- Inside a glue valve, this part keeps the needle in line with its seat and lets the glue past. It also stops the seat insert below it from lifting out.
- Datum: the insert's top face, heights in mm.
- Holder: a bore 7.5 across, from 0 to 9. Above it lies a chamber 12 across, with its ceiling at 19.
- Insert: 6.5 across; its cone is 4.5 wide at the top and narrows to a 2 mm hole.
- Needle: polished steel, 3 across, on the axis; it lifts 2 and drops back for every dot, as little as 0.14 s apart.
- Glue enters the chamber from the side, centred at 13.5, and must reach the cone with little loss.
- Water-based glue at up to 4.5 bar is the only lubricant.
- Twelve are needed a year.

Guiding the needle and passing the glue compete for the same 7.5 mm bore. A three-sided section settles it: three narrow corners grip the bore, and the glue runs down the three flats. Each flat lies 2.5 from the axis and leaves 4.8 mm², or 14.5 mm² in all, against 3.1 mm² in the insert's hole.

At the bottom a counterbore 5.6 across and 2 high cuts through the flats. It leaves three feet on the insert, with windows between them through which the glue turns in to the cone.

The needle's hole is 3.2, so it can stray by about 0.1, well inside the cone's mouth.

The length is 18.7 under a ceiling at 19. If the press fit slips, guide and insert can rise only 0.3.

PEEK runs on steel with only glue between them, without seizing, and hardly swells in water. The piece is turned and bored from bar, then the flats are milled. Its corners measure 7.56 across, for a press fit.

CAD program (FreeCAD, mm):

```python
"""Needle guide. Three-sided: the glue passes its flats, and the windows between its feet. These stand on the insert, and the chamber's ceiling keeps both in."""

import math

import FreeCAD as App
import Part
from FreeCAD import Vector

CHAMBER_TOP = 25
GUIDE_SEAT = 7.5
INSERT_H = 6
PEEK_PRESS = 0.06
NEEDLE_HOLE = 3.2
NEEDLE_GUIDE_H, NEEDLE_GUIDE_FLAT, WINDOW_D, WINDOW_H = CHAMBER_TOP - INSERT_H - 0.3, 2.5, 5.6, 2
Z = Vector(0, 0, 1)
O = Vector(0, 0, 0)


def rod(d, length):
    # The seam lies towards the flat at -x, so that it splits no foot
    return Part.makeCylinder(d / 2, length, O, Z).rotated(O, Z, 180)


corner = NEEDLE_GUIDE_FLAT / math.cos(math.pi / 3)
points = [
    Vector(corner * math.cos(math.radians(a)), corner * math.sin(math.radians(a)), 0)
    for a in (0, 120, 240)
]
triangle = Part.Face(Part.makePolygon(points + points[:1]))

guide = triangle.extrude(Z * NEEDLE_GUIDE_H)
guide = guide.common(rod(GUIDE_SEAT + PEEK_PRESS, NEEDLE_GUIDE_H))
guide = guide.cut(rod(NEEDLE_HOLE, NEEDLE_GUIDE_H))
guide = guide.cut(rod(WINDOW_D, WINDOW_H))

result = guide.removeSplitter()
Part.show(result)
```
